Wanted: the lower end of a robotic upper arm. It holds three rods, the elbow motor's output and the upper-arm cuff.

Datum: centre of the output's face; x towards the wearer, y forward, z up.

- A 4 mm stop plate covers the output and turns with it; from y = -25 to 25 it stays below z = 27. Seat on it: three M5 screws, evenly spaced on a 28 mm circle, one lowest; 4 mm dowels at y = ±18, standing 7 mm proud.
- Rods: 8 mm, x = 9, y = 0 and ±14. Their ends stand at z = 30, or at 55 for long arms. Each has an M4 cross thread 6 mm above its end, driven from the wearer's side.
- Cuff bar: 16 mm wide, face at x = 38; M4 screws at z = 71 and 85.
- A hinge pin's head reaches x = 27.6 on the elbow axis.
- The shoulder's block comes down to z = 90. The forearm swings past 29 mm in front of the middle rod's axis.
- Peak torque 25 N m; 60 °C; five a year.

Everything meets in one PETG print, 21 mm thick and 50 mm wide. That keeps 6.6 mm from the hinge pin and 4 mm from the swinging forearm. The lower end is a half round about the elbow axis.

The rods sit in 8.1 mm holes, 60 mm deep. Two rows of cross-screw holes, 25 mm apart, serve short and long arms; a long arm still has 35 mm of rod in the block. The screw heads sink into wells on the wearer's side.

At the output the block is cut back 4 mm for the stop plate. The M5 screws clamp through 14 mm metal sleeves, so the plastic cannot creep, and their heads sink into the last 3 mm. Each dowel presses with 694 N over about 7 mm, or 25 MPa.

A boss 17 mm long reaches to the cuff bar and carries two M4 inserts. The cuff levers on its root, so that has 8 mm radii on both sides. The block is printed solid on its top face, which puts the sideways loads of cuff and rods along the layers.

The part in build123d (millimetres):

```python
"""Elbow block. The origin is the shoulder's centre and x runs away from the wearer; the brief's datum lies at x = 97, z = -268."""

import math
from build123d import *

ELBOW_Z, J4_FACE = -268, 97
RISE = 28  # by which the upper arm can be set shorter
CLEAR = {2.5: 2.9, 3: 3.4, 4: 4.5, 5: 5.5}
BUTTON_HEAD = {3: (5.7, 1.65, 2), 4: (7.6, 2.2, 2.5), 5: (9.5, 2.75, 3)}  # head, height, key
INSERT_L = {2.5: 4, 3: 5, 4: 6, 5: 8}
LEAD_IN = 0.5
PRINT_PLAY = 0.5
DOWEL_SLIP = 4.03
OUT_PCD = 28
DOWEL_PCD = 36
DOWEL_LONG = 7.5
DOG_T = 4
DOG_REBATE = 27
BLOCK_W = 50
PAD_T = 14
BLOCK_END = -150
BLOCK_EDGE = 4
ROD_D = 8
ROD_X = 88
ROD_PITCH = 14
ROD_END, ROD_STEP = -238, 25  # the rods' ends in the elbow block, and by how much they are drawn out for a tall wearer
ROD_YS = (-ROD_PITCH, 0, ROD_PITCH)
ROD_PIN_Z = -232
ROD_PIN_SINK = 4.4
LIMITER_D = 8
ELBOW_TOP, ELBOW_IN = BLOCK_END - RISE, 76
BOSS_ROOT = 8
BAR_W = 16
BAR_T = 5
UPPER_BAR_X = 54
SADDLE_H = 24
SADDLE_PITCH = 14
UPPER_STRAP_Z = -190
HANGING = (Align.CENTER, Align.CENTER, Align.MAX)


def sin(degrees):
    return math.sin(math.radians(degrees))


def cos(degrees):
    return math.cos(math.radians(degrees))


def at(origin, z=(0, 0, 1), x=None):
    return Plane(origin, x_dir=x, z_dir=z).location


def circle_of(pcd, count, start=0):
    return [(pcd / 2 * cos(start + 360 * k / count), pcd / 2 * sin(start + 360 * k / count)) for k in range(count)]


def on(seat, points, z=0, turned=False):
    """Places on a seat's face, or turned over to look the other way."""
    return [seat * Pos(x, y, z) * Rot(180 * turned, 0, 0) for x, y in points]


OUT_HOLES = circle_of(OUT_PCD, 3)
DOWEL_HOLES = circle_of(DOWEL_PCD, 2, 90)
J4_CASE = at((J4_FACE, 0, ELBOW_Z), (-1, 0, 0), (0, 0, 1))
J4_OUT = J4_CASE * Rot(0, 0, 180)
INWARD = (-1, 0, 0)


def bore(places, d, depth):
    """Flat-bottomed holes, down the z of each place."""
    with Locations(*places):
        Cylinder(d / 2, depth, align=HANGING, mode=Mode.SUBTRACT)


def mouth(places, d):
    """A lead-in round the mouth of a bore."""
    with Locations(*places):
        Cone(d / 2, d / 2 + LEAD_IN, LEAD_IN, align=HANGING, mode=Mode.SUBTRACT)


def insert_holes(places, d):
    bore(places, d + 1, INSERT_L[d] + 3)


def outline(points, radius=0, plane=Plane.XY):
    with BuildSketch(plane) as shape:
        Polygon(*points, align=None)
        if radius:
            fillet(shape.vertices(), radius)
    return shape.sketch


ROD_PLACES = [(ROD_X, y) for y in ROD_YS]
ROD_PIN_SEATS = [at((ELBOW_IN + ROD_PIN_SINK, y, ROD_PIN_Z), INWARD) for y in ROD_YS]
UPPER_SCREW_ZS = (UPPER_STRAP_Z - SADDLE_PITCH / 2, UPPER_STRAP_Z + SADDLE_PITCH / 2)
UPPER_INSERTS = [at((UPPER_BAR_X + BAR_T, 0, z), INWARD) for z in UPPER_SCREW_ZS]


def dog_seat(output):
    """The holes of the dowels and metal sleeves, where the block lies on the stop plate (the dog)"""
    bore(on(output, DOWEL_HOLES, DOG_T, True), DOWEL_SLIP, DOWEL_LONG)
    bore(on(output, OUT_HOLES, DOG_T + PAD_T), LIMITER_D, PAD_T)


thick = J4_FACE - ELBOW_IN
with BuildPart() as block:
    with BuildSketch(Plane.YZ.offset(ELBOW_IN)):
        with Locations((0, ELBOW_Z)):
            Circle(BLOCK_W / 2)
            Rectangle(BLOCK_W, ELBOW_TOP - ELBOW_Z, align=(Align.CENTER, Align.MIN))
    extrude(amount=thick)
    fillet([e for e in block.edges().filter_by(Axis.X, reverse=True) if e.center().Z < ELBOW_TOP - 1], BLOCK_EDGE)
    with Locations((ELBOW_IN, 0, UPPER_STRAP_Z)):
        Box(ELBOW_IN - UPPER_BAR_X - BAR_T, BAR_W, SADDLE_H, align=(Align.MAX, Align.CENTER, Align.CENTER))
    # the cuff's boss has a round root on both sides
    fillet([block.edges().filter_by(Axis.Z).sort_by_distance((ELBOW_IN, side * BAR_W / 2, UPPER_STRAP_Z))[0] for side in (-1, 1)], BOSS_ROOT)
    rebate = [(BLOCK_W, -1), (BLOCK_W, DOG_T), (-DOG_REBATE, DOG_T), (-DOG_REBATE - DOG_T - 1, -1)]
    extrude(outline(rebate, 0, Plane(J4_OUT * Plane.XZ.location)), BLOCK_W, both=True, mode=Mode.SUBTRACT)
    dog_seat(J4_OUT)
    bore(on(J4_OUT, OUT_HOLES, thick), BUTTON_HEAD[5][0] + 2 * PRINT_PLAY, thick - DOG_T - PAD_T)
    bore(on(Pos(), ROD_PLACES, ELBOW_TOP), ROD_D + 0.1, ELBOW_TOP - ROD_END)
    mouth(on(Pos(), ROD_PLACES, ELBOW_TOP), ROD_D + 0.1)
    # the rods' screws go in the lower row for a short arm, and in the upper one for a long arm
    seats = [Pos(0, 0, step) * seat for step in (0, ROD_STEP) for seat in ROD_PIN_SEATS]
    bore(seats, CLEAR[4], 14)
    bore([place * Pos(0, 0, ROD_PIN_SINK) for place in seats], 7.6, ROD_PIN_SINK)
    insert_holes(UPPER_INSERTS, 4)

result = block.part
```
